The frame of a copper SFP transceiver slides 47.5 mm into a switch's cage with a tail 13.55 wide and 8.5 high, whose last 10.4 is open underneath, 11.9 wide; it must bear 90 N of pull and 40 N across its jack, and 200,000 are needed a year. With x from the rear end and z from the nose's underside (tail underside at 2.6), it carries a board 11.4 x 1.0 at z = 4.85, a 1.0 lid up to x = 46 with a screw at x = 32.3, an RJ45 plug in its jack (11.9 x 6.8 inside, floor at 4.6, face at 65.3, catch 2.4 behind it) on an insert, and grounding fingers at both sides around x = 38.4. Underneath, a latch lever 5.6 wide turns on 1.4 trunnions at x = 56.0, z = 1.5, shut in by a plate with two M1.6 screws at x = 54, 9 apart, and a handle turns at x = 67.6, z = 2.1.

So many neighbours in one small frame, at this volume, point to a zinc die casting, nickel plated. The trough opens upward for the lid, the latch pocket opens downward, and the jack widens forward by 0.5 degrees a side, so each leaves the mould its own way. The board reaches x = 55.2, under the nose's roof, so it slides in through the jack.

The nose stays in one piece around the plug's top and sides, with walls of about 0.75 at the face. Underneath, the latch pocket breaks through into the jack, 5.9 wide from x = 57.5 to the face, and the insert covers the gap. A T-shaped notch in the nose's 0.7 roof catches the plug's tab.

The side windows leave only low walls, so the ledges there widen inward to 2.4 from the middle. That gives about 7.3 mm³, and 40 N x 30.1 / 7.3 = 165 MPa, below zinc's yield of about 220.

The latch lever's bearings are slots open from below, so it can be laid in. On 0.75 of each trunnion, 90 N gives 90 / (2 x 0.75 x 1.4) = 43 MPa. The handle turns on two stubs with flats 1.2 apart, cast on the hinge lugs, so no pin is needed.

The model, in FreeCAD:

```python
"""Body."""

import FreeCAD as App
import Part
from FreeCAD import Vector
from math import radians, tan

WIDTH, TAIL_H, STOP = 13.55, 8.5, 47.5
BAY_L, BAY_W = 10.4, 11.9  # open underneath for the host's connector
CARD_RISE = 2.25
LATCH_X = 45.0
POST_L = 2.6
JACK_W, JACK_H, TAB_W, TAB_NECK, CATCH = 11.9, 6.8, 6.3, 4.06, 2.4
PLUG_ROOM = 6.1
HALF = WIDTH / 2
EDGE_R = 0.25
ROOT_R = 0.4
DRAFT = 0.5
PLAY = 0.05
ROOM = 0.15
UNDER, NOSE_TOP, FACE = 2.6, 13.6, 65.3
TOP = UNDER + TAIL_H
REAR_LEAN, REAR_CHAMFER = 0.45, (3.8, 1.7)
CHIN, BROW_LEAN, BROW_BEVEL = 1.2, 0.15, (0.9, 3.5)
BRIDGE_L, BRIDGE_TOP, BRIDGE_T = 1.2, 9.5, 0.65
SEAM, NOTCH_L, ROOF_T = 46.0, 5.0, 0.7
WINDOW_X, WINDOW_L, SILL = 38.4, 6.4, 5.6
REBATE_W, REBATE_DEEP, REBATE_R = 0.5, 0.1, 0.8
GUIDE_L, GUIDE_H, GUIDE_Y = 1.9, 1.2, 5.95
TROUGH_Y, LEDGE_Y, FLOOR = 5.8, 5.0, 3.6
KEY_X, KEY_R, KEY_H = 12.2, 0.7, 0.8  # half-round keys that locate the board
BRACE_X, BRACE_Y = (34.4, 42.0), 2.4  # wide ledges stiffen the floor where the windows cut the walls
JACK_FLOOR, SEAT_X, WELL_X, WELL_Y, WELL_Z = 4.6, 56.2, 57.5, 4.6, 1.45
LEDGE = UNDER + CARD_RISE
PLUG_STOP = FACE - CATCH - PLUG_ROOM
CEILING = JACK_FLOOR + JACK_H + PLAY
TAPER = tan(radians(DRAFT))
KEYS = [(KEY_X, side * (TROUGH_Y - 0.1)) for side in (-1, 1)]
LID_T = 1.0
KNEE = 5.1
SLOPE = 24
HEEL_R = 0.5
EAR_BOTTOM = 7.8
EAR_FLARE = 1.1
SCREW_X, BOSS_D, SCREW_SEAT = 32.3, 3.2, 3.8
LID_UNDER = TOP - LID_T
RISE = tan(radians(SLOPE))
HINGE_X = 67.6
HINGE_Z = 2.1
LUG_R = 0.7
LUG_Y = 5.4
ARM_T = 0.7
NUB_X, NUB_R, NUB_H = -1.2, 0.6, 0.25  # detent: a nub on each arm clicks into a notch in its guide, at about 5 N
STUB_R = 1.0
STUB_FLATS = 1.2
STUB_BACK = 0.8
STUB_L = 0.7
LUG_TOP = HINGE_Z + LUG_R
NUB_Y = HALF - ARM_T - NUB_H + NUB_R
PIVOT_X, PIVOT_Z, PIVOT_R, PIVOT_L = 56.0, 1.5, 0.7, 0.9
ROCKER_W = 5.6
SPRING_X = (49.4, 57.2)
SPRING_W = 11.8
SPRING_R = 0.6
SPRING_SCREW = (54.0, 4.5)
SPRING_TOP, BEAM_TOP, POCKET_Y = PIVOT_Z - PIVOT_R, PIVOT_Z + PIVOT_R, ROCKER_W / 2 + ROOM
SPRING_SCREWS = [(SPRING_SCREW[0], side * SPRING_SCREW[1]) for side in (-1, 1)]
POCKET = [(FACE + 1, BEAM_TOP + ROOM), (PIVOT_X - PIVOT_R, 2.8), (51.1, FLOOR + 0.5)]
THREAD = 1.6
CLEAR_D = 1.8
HEAD_D = 2.4


def block(x0, x1, y0, y1, z0, z1):
    """A box between six faces."""
    return Part.makeBox(x1 - x0, y1 - y0, z1 - z0, Vector(x0, y0, z0))


def prism(points, along, radius=0, corners=()):
    """A prism on a closed polygon, with the numbered corners rounded."""
    solid = Part.Face(Part.makePolygon([*points, points[0]])).extrude(along)
    if not corners:
        return solid
    middles = [points[i] + along * 0.5 for i in corners]
    edges = [e for e in solid.Edges if any(e.CenterOfMass.isEqual(m, 1e-5) for m in middles)]
    return solid.makeFillet(radius, edges)


def across(points, y0=-HALF, y1=HALF, radius=0, corners=()):
    """A side view extruded from y0 to y1, by default over the whole width."""
    return prism([Vector(x, y0, z) for x, z in points], Vector(0, y1 - y0, 0), radius, corners)


def arched(points, crown, y0, y1):
    """A bar from y0 to y1 whose last side is an arc through the crown."""
    corners = [Vector(x, y0, z) for x, z in points]
    arc = Part.Arc(corners[-1], Vector(crown[0], y0, crown[1]), corners[0]).toShape()
    wire = Part.Wire(Part.makePolygon(corners).Edges + [arc])
    return Part.Face(wire).extrude(Vector(0, y1 - y0, 0))


def drafted(x0, x1, z0, z1, length, angle):
    """A block along y that narrows on all four sides."""
    lean = length * tan(radians(angle))
    return Part.makeWedge(x0, 0, z0, z0 + lean, x0 + lean, x1, length, z1, z1 - lean, x1 - lean)


def raised(x0, x1, y0, y1, z, height, angle):
    """A block standing at z that narrows upwards."""
    solid = drafted(x0, x1, -y1, -y0, height, angle)
    return solid.rotated(Vector(0, 0, 0), Vector(1, 0, 0), 90).translated(Vector(0, 0, z))


def lid_slope(x):
    """Height of the lid's sloping underside."""
    return LID_UNDER - (KNEE + LID_T * tan(radians(SLOPE / 2)) - x) * RISE


def lid_outline(gap, top):
    """Side view of the lid; with a gap, of its seat in the body."""
    rear, front = BRIDGE_L + 2 * PLAY - gap, SEAM - 2 * PLAY + gap
    knee = KNEE + LID_T * tan(radians(SLOPE / 2))
    return [(rear, lid_slope(rear)), (knee, LID_UNDER), (front, LID_UNDER), (front, TOP + top), (KNEE, TOP + top),
            (rear, TOP + top - (KNEE - rear) * RISE)]


def ear_outline(gap):
    low, high = WINDOW_L / 2 - gap, WINDOW_L / 2 + EAR_FLARE - gap
    return [(WINDOW_X - low, EAR_BOTTOM), (WINDOW_X + low, EAR_BOTTOM), (WINDOW_X + high, LID_UNDER), (WINDOW_X - high, LID_UNDER)]


def lid_seat():
    """What the lid and the side fingers take out of the body's walls."""
    gap = 2 * PLAY
    seat = across(lid_outline(gap, 2), radius=HEEL_R - gap, corners=[0])
    ears = across(ear_outline(0))
    window = block(WINDOW_X - WINDOW_L / 2, WINDOW_X + WINDOW_L / 2, -HALF, HALF, SILL, EAR_BOTTOM)
    return seat.fuse(ears).fuse(window)


def connector_bay():
    """Room for the host's SFP connector."""
    flare = TAIL_H * TAPER
    bay = raised(-1 - flare, BAY_L + flare, -BAY_W / 2 - flare, BAY_W / 2 + flare, LID_UNDER - TAIL_H, TAIL_H, DRAFT)
    # the bridge stays, with a sloping underside
    low = BRIDGE_TOP - BRIDGE_T
    bridge = across([(-2, low - (BRIDGE_L + 2) * RISE), (BRIDGE_L, low), (BRIDGE_L, TOP), (-2, TOP)])
    return bay.cut(bridge)


def trough():
    """The board's room, with a ledge along each wall."""
    brim = TROUGH_Y + (TOP - LEDGE) * TAPER
    half = [(LEDGE_Y - PLAY, FLOOR), (LEDGE_Y, LEDGE), (TROUGH_Y, LEDGE), (brim, TOP)]
    section = [Vector(SEAM, y, z) for y, z in half + [(-y, z) for y, z in reversed(half)]]
    room = prism(section, Vector(BAY_L - 1 - SEAM, 0, 0), ROOT_R, [0, -1])
    flare = (LEDGE - FLOOR) * tan(radians(2))
    inner, outer = BRACE_Y - flare, HALF + flare
    braces = [
        raised(BRACE_X[0] - flare, BRACE_X[1] + flare, y0, y1, FLOOR, LEDGE - FLOOR, 2)
        for y0, y1 in ((-outer, -inner), (inner, outer))
    ]
    return room.cut(braces)


def jack_room():
    """The RJ45 jack, the passage to the trough, the channel for the plug's tab, and a well for the contacts' bends."""
    mouth, low = JACK_W / 2 + (FACE - PLUG_STOP) * TAPER, FLOOR - (FACE - SEAM) * TAPER
    parts = []
    for half, z0, z1, end in [(mouth, LUG_TOP, CEILING, SEAT_X), (mouth, low, CEILING, STOP + 2), (mouth, low, TOP - ROOF_T, SEAM),
                              (TAB_W / 2 + PLAY, JACK_FLOOR, NOSE_TOP - ROOF_T, STOP + 1.2), (WELL_Y, WELL_Z, JACK_FLOOR, WELL_X)]:
        part = drafted(-half, half, z0, z1, FACE - end, DRAFT)
        parts.append(part.rotated(Vector(0, 0, 0), Vector(0, 0, 1), 90).translated(Vector(FACE, 0, 0)))
    return parts[0].multiFuse(parts[1:])


side_view = [
    (0, BRIDGE_TOP), (REAR_LEAN, UNDER + REAR_CHAMFER[1]), (REAR_CHAMFER[0], UNDER), (STOP, UNDER), (STOP + CHIN, 0),
    (HINGE_X + LUG_R, 0), (HINGE_X + LUG_R, LUG_TOP), (FACE, LUG_TOP), (FACE, NOSE_TOP), (STOP + BROW_LEAN, NOSE_TOP),
    (STOP, TOP), (KNEE, TOP), (BRIDGE_L + HEEL_R, BRIDGE_TOP),
]
body = across(side_view, radius=ROOT_R, corners=[5, 6])
body = body.makeFillet(EDGE_R, [e for f in body.Faces if abs(f.normalAt(0, 0).y) > 0.99 for e in f.Edges])

# bevelled corners of the brow
for side in (-1, 1):
    corner = [
        Vector(STOP - BROW_BEVEL[0], side * (HALF - 2 * BROW_BEVEL[1]), TOP),
        Vector(STOP + BROW_BEVEL[0], side * HALF, TOP),
        Vector(STOP - BROW_BEVEL[0], side * HALF, TOP),
    ]
    lean = Vector(BROW_LEAN, 0, NOSE_TOP - TOP).normalize() * 3
    body = body.cut(prism(corner, lean))

for room in (lid_seat(), connector_bay(), trough(), jack_room()):
    body = body.cut(room)

# a shallow rebate follows the lid's slope
x0, x1 = BRIDGE_L - REBATE_W, 2 * KNEE
rebate = [(x0, lid_slope(x0) - REBATE_W), (x1, lid_slope(x1) - REBATE_W), (x0, lid_slope(x1))]
for y in (-HALF, HALF):
    body = body.cut(across(rebate, y - REBATE_DEEP, y + REBATE_DEEP, REBATE_R, [0]))

# notch for the plug's tab
body = body.cut(block(FACE - NOTCH_L, FACE - CATCH, -TAB_W / 2, TAB_W / 2, NOSE_TOP - 2 * ROOF_T, NOSE_TOP))
body = body.cut(block(FACE - CATCH, FACE, -TAB_NECK / 2, TAB_NECK / 2, NOSE_TOP - 2 * ROOF_T, NOSE_TOP))

# guides between the bail's arms
guide = block(FACE, FACE + GUIDE_L, TAB_W / 2 + PLAY, GUIDE_Y, CEILING, CEILING + GUIDE_H)
body = body.fuse(guide).fuse(guide.mirror(Vector(0, 0, 0), Vector(0, 1, 0)))

# notches of the detent
for y in (NUB_Y, -NUB_Y):
    body = body.cut(Part.makeCylinder(NUB_R + PLAY, GUIDE_H, Vector(HINGE_X + NUB_X, y, CEILING)))

# room between the hinge lugs
body = body.cut(block(FACE, HINGE_X + 1, -LUG_Y, LUG_Y, 0, LUG_TOP))

# hinge stubs
for y in (LUG_Y, STUB_L - LUG_Y):
    stub = arched(
        [
            (HINGE_X + STUB_BACK, HINGE_Z + STUB_FLATS / 2),
            (HINGE_X - STUB_BACK, HINGE_Z + STUB_FLATS / 2),
            (HINGE_X - STUB_BACK, HINGE_Z - STUB_FLATS / 2),
            (HINGE_X + STUB_BACK, HINGE_Z - STUB_FLATS / 2),
        ],
        (HINGE_X + STUB_R, HINGE_Z),
        y,
        y - STUB_L,
    )
    body = body.fuse(stub)

# keys and screw boss
for x, y in KEYS:
    body = body.fuse(Part.makeCylinder(KEY_R, LEDGE + KEY_H - FLOOR, Vector(x, y, FLOOR)))
boss = Part.makeCone(BOSS_D / 2 + 0.5, BOSS_D / 2 + 0.2, LEDGE - FLOOR, Vector(SCREW_X, 0, FLOOR))
body = body.fuse(boss)
body = body.cut(Part.makeCylinder(CLEAR_D / 2, CARD_RISE, Vector(SCREW_X, 0, UNDER)))
body = body.cut(Part.makeCylinder(HEAD_D / 2 + ROOM, SCREW_SEAT - UNDER, Vector(SCREW_X, 0, UNDER)))

# the rocker's pocket, its bearings and the spring's recess
for end, roof in POCKET:
    body = body.cut(raised(LATCH_X - POST_L - ROOM - PLAY, end, -POCKET_Y, POCKET_Y, 0, roof, 1))
bearing_r, bearing_z = PIVOT_R + PLAY, PIVOT_Z + PLAY
bearings = arched(
    [
        (PIVOT_X + bearing_r, bearing_z),
        (PIVOT_X + bearing_r, -1),
        (PIVOT_X - bearing_r, -1),
        (PIVOT_X - bearing_r, bearing_z),
    ],
    (PIVOT_X, bearing_z + bearing_r),
    -POCKET_Y - PIVOT_L,
    POCKET_Y + PIVOT_L,
)
body = body.cut(bearings)
x0, x1, y1 = SPRING_X[0] - ROOM, SPRING_X[1] + ROOM, SPRING_W / 2 + ROOM
recess = prism(
    [Vector(x0, -y1, 0), Vector(x1, -y1, 0), Vector(x1, y1, 0), Vector(x0, y1, 0)],
    Vector(0, 0, SPRING_TOP),
    SPRING_R,
    [0, 1, 2, 3],
)
body = body.cut(recess)
for x, y in SPRING_SCREWS:
    body = body.cut(Part.makeCylinder(THREAD / 2, FLOOR, Vector(x, y, 0)))

result = body.removeSplitter()
Part.show(result)
```
